The automation computers travel in a box between two mast braces, 800 mm apart. Design its shell: the operator's face, top and bottom. End plates and a back lid close it; complete, it weighs 31 kg.

Datum: middle of the face's lower edge; x right, y inward, z up, in mm.

- 22 mm controls on the face: x −251, 0 and 63 at z 40; x 167 and 230 at z 60. They reach 40 inward.
- Touch display 152 × 130 at (−249, 203); status display 140 × 108 at (−76, 204). Each has a lead at its centre and M6 threads 50 either side.
- 22 mm stems on top at x −95, 0 and 95, y 50; one beneath at x −82, y 50.
- Lid: 15.9 thick, M6 threads in its upper and lower edges at x ±320, y 212. It carries units up to 90 deep.

200 a year, indoors.

One sheet bent twice makes all three faces, so no seam crosses the operator's side, and the open back lets the lid go in with the computers already on it. DC01, 3.04 mm thick, is laser-cut with every hole while flat, then bent to an inside radius of 4 mm.

The shell is 736 mm wide, which leaves 32 mm to each brace. It is 280 high: the displays end at 268, just under the bend. Its depth is 220. Lid and units take 106 of that, and the controls' stems 40 with the sheet, so about 74 mm remain for leads.

Controls and stems get 22.5 mm holes. Behind each display a 40 mm hole passes the lead with its plug, between two 6.6 mm screw holes. Four more 6.6 mm holes, two above and two below, hold the lid flush with the back edge.

CAD program (build123d, mm):

```python
"""Module shell."""

from build123d import *

T3 = 3.04
T16 = 15.88
CLEAR = {3: 3.4, 4: 4.5, 6: 6.6, 8: 9, 10: 11, 12: 13.5, 16: 17.5, 20: 22}  # ISO 273 medium
PANEL_HOLE = 22.5  # IEC 60947-5-1
SIDES = (-1, 1)
FRONT = (0, 1, 0)
REAR = (0, -1, 0)
RIGHT = (1, 0, 0)
BOX_HALF, BOX_Y, BOX_D, BOX_Z, BOX_H = 368, 900, 220, 1700, 280
SCREENS = {"Touch screen": (-249, 1903, 152, 130), "Status display": (-76, 1904, 140, 108)}  # x, z, width, height
RED_BUTTON_X, BLACK_BUTTON_X, BUTTON_Z, KEY_X, KEY_Z = (-251, 0), 63, 1740, (167, 230), 1760
BEACON_X = 95
BEACON_Y = 950
STUB_AERIAL_X = -82
LID_SCREW_X = 320


def on(point, way, x=None):
    """A place whose z points the given way."""
    return Location(Plane(point, x_dir=x or (FRONT if abs(Vector(way).X) > 0.99 else Vector(RIGHT) - Vector(way) * Vector(way).X), z_dir=way))


def paired(points):
    return [(s * p[0], *p[1:]) for s in SIDES for p in points]


def along(y=0, z=0):
    return Plane((0, -y, -z), x_dir=FRONT, z_dir=RIGHT)


def outline(*corners, mode=Mode.ADD):
    """A polygon; a third number rounds that corner."""
    face = Face(Wire.make_polygon([c[:2] for c in corners]))
    for u, v, r in (c for c in corners if len(c) == 3):
        face = face.fillet_2d(r, [face.vertices().sort_by_distance((u, v, 0))[0]])
    add(face, mode=mode)


def folded(line, t, r, lift=0):
    """The section of a bent sheet that lies to the left of the line, with inside radius r."""
    points = [Vector(p) for p in line]
    lefts = [Vector(a.Y - b.Y, b.X - a.X).normalized() for a, b in zip(points, points[1:])]
    near, far = [], []
    for p, a, b in zip(points, [lefts[0], *lefts], [*lefts, lefts[-1]]):
        mitre, turn = (a + b) / (1 + a.dot(b)), a.cross(b).Z
        for side, out, outer in ((near, lift, turn > 0), (far, lift + t, turn < 0)):
            q = p + mitre * out
            side.append((q.X, q.Y, r + t * outer) if abs(turn) > 1e-6 else (q.X, q.Y))
    outline(*near, *reversed(far))


def boss(d, z0, z1, points=((0, 0),), at=Location(), mode=Mode.ADD):
    add([Solid.make_cylinder(d / 2, z1 - z0, Plane(at * Pos(x, y, z0))) for x, y in points], mode=mode)


def bore(d, z0, z1, points=((0, 0),), at=Location()):
    boss(d, z0, z1, points, at, Mode.SUBTRACT)


with BuildPart() as shell:
    with BuildSketch(along()):
        folded([(BOX_D, BOX_H), (0, BOX_H), (0, 0), (BOX_D, 0)], T3, 4)
    extrude(amount=BOX_HALF, both=True)
    face = on((0, 0, -BOX_Z), REAR)
    bore(PANEL_HOLE, -T3, 0, [*((x, BUTTON_Z) for x in (*RED_BUTTON_X, BLACK_BUTTON_X)), *((x, KEY_Z) for x in KEY_X)], face)
    for x, z, w, h in SCREENS.values():
        bore(40, -T3, 0, [(x, z)], face)
        bore(CLEAR[6], -T3, 0, [(x + s * 50, z) for s in SIDES], face)
    bore(PANEL_HOLE, BOX_H - T3, BOX_H, [(s * BEACON_X, BEACON_Y - BOX_Y) for s in (-1, 0, 1)])
    bore(PANEL_HOLE, 0, T3, [(STUB_AERIAL_X, BEACON_Y - BOX_Y)])
    bore(CLEAR[6], 0, BOX_H, paired([(LID_SCREW_X, BOX_D - T16 / 2)]))

result = shell.part
```
